An incubator's chamber air is kept moving by a small centrifugal blower under the ceiling. Your part is its wheel. It draws air up through a filter and throws it out sideways.

The motor turns at 3,000 rpm, anticlockwise seen from above, over a steel mounting plate. Measured down from the plate's lower face, its 6 mm shaft has a shoulder at 4 mm. From there to 18 mm it has a flat, 2.5 mm from the axis. A rubber shaft seal fills the 4 mm between plate and shoulder.

The housing's floor is 43.5 mm below the plate. Its nearest side wall is 50 mm from the axis. Air enters through a round hole in the floor, 63 mm across and in line with the shaft.

The air is close to saturation, at up to 50 °C. Staff take the wheel off from below for cleaning with 70% ethanol, and it must go back without slipping or rattling. Make it for 3,000 cabinets a year.

I mould the wheel in one piece from polypropylene with 30% glass. Polypropylene takes up hardly any water, so the bore keeps its fit in wet air, and the glass stiffens the blades.

It is 89 mm across and 38 mm high: a 3 mm disc with 24 blades standing on it. Their free ends carry no ring, so the mould opens straight, helped by 0.6 degrees of draft. The wheel clears the floor by 1.5 mm and the side wall by over 5 mm. The blades start 33 mm from the axis, just outside the 63 mm inlet, so air enters freely.

At 3,000 rpm a blade pulls outward with at most 0.09 N/mm, 0.09 x 35² / 2 = 55 N mm at its root. Set at 30 degrees, it sees 27.5 / 6.6 + 48 / 38 = 5.4 MPa, which is low.

The bore copies the flatted shaft. The 12 mm hub is slit for its full 11 mm, down to the disc, and a spring band closes it on the shaft. Only the springy ends of the hub grip: their 6.5 mm of bore is 0.03 mm tighter than the shaft, and in the 7.5 mm nearest the plate the round part is opened to 6.1 mm. Tight and without a slit, those 7.5 mm would grip with about 5,000 x 0.03 / 6 / 2.1 = 12 MPa on 115 mm², and at a friction of 0.2 that takes 12 x 115 x 0.2 = 280 N to pull off, far too much for a hand.

With the band off, each half of the hub has only to bend out by 0.015 mm where the tight bore begins, 4.5 mm from the disc. As a cantilever of 59 mm⁴ it takes 3 x 5,000 x 59 x 0.015 / 4.5³ = 146 N, so the wheel pulls off with about 2 x 146 x 0.2 = 58 N, which a hand can do. The flat runs the whole length of the bore, 2.5 mm from the axis: it stops the wheel at the shaft's shoulder, and a plain 6.1 mm hole would let the wheel slide up against the plate.

The part in FreeCAD (millimetres):

```python
"""Blower wheel. Pushed onto the shaft's flat; a spring band closes the slit hub.

Drawn upside down: z = 0 is the disc's upper face, at the shaft's shoulder
4 mm below the plate, and +z points down.
"""

import math

import FreeCAD as App
import Part
from FreeCAD import Vector

FAN_D = 89
FAN_H = 38
FAN_BLADES = 24
SHAFT_D = 6
SHAFT_FLAT = 2.5
DISC_T = 3
HUB_D = 12
HUB_H = 14
HUB_SLIT = (2.2, HUB_H - DISC_T)  # down to the disc
FREE_D = 6.1  # bore nearest the plate, so that only the hub's ends grip
FREE_L = 7.5

X = Vector(1, 0, 0)
Z = Vector(0, 0, 1)


def tapered_box(length, width, height, taper):
    """Stands centred on the XY plane, all four sides leaning in by taper degrees."""
    x, y = length / 2, width / 2
    inset = height * math.tan(math.radians(taper))
    wedge = Part.makeWedge(-x, 0, -y, inset - y, inset - x,
                           x, height, y, y - inset, x - inset)
    return wedge.rotated(Vector(), X, 90)


def flatted(d, flat, height):
    """Round bar with a flat on its +x side."""
    bar = Part.makeCylinder(d / 2, height)
    return bar.common(Part.makeBox(d + flat, 2 * d, height, Vector(-d, -d, 0)))


disc = Part.makeCylinder(FAN_D / 2, DISC_T)

hub_rise = HUB_H - DISC_T
hub_top_r = HUB_D / 2 - hub_rise * math.tan(math.radians(0.5))
hub = Part.makeCone(HUB_D / 2, hub_top_r, hub_rise, Vector(0, 0, DISC_T))

slit = tapered_box(HUB_SLIT[0], HUB_D + 2, HUB_SLIT[1], 1)
slit = slit.rotated(Vector(), X, 180).translated(Vector(0, 0, HUB_H))
hub = hub.cut(slit)

blade = tapered_box(11, 1.9, FAN_H - DISC_T, 0.6)
blade = blade.rotated(Vector(), Z, -30).translated(Vector(FAN_D / 2 - 6, 0, DISC_T))
blades = [blade.rotated(Vector(), Z, i * 360 / FAN_BLADES) for i in range(FAN_BLADES)]

wheel = disc.fuse([hub] + blades).removeSplitter()
wheel = wheel.cut(flatted(FREE_D, SHAFT_FLAT, FREE_L))  # keeps the flat, which stops at the shaft's shoulder
result = wheel.cut(flatted(SHAFT_D - 0.03, SHAFT_FLAT, HUB_H))
Part.show(result)
```
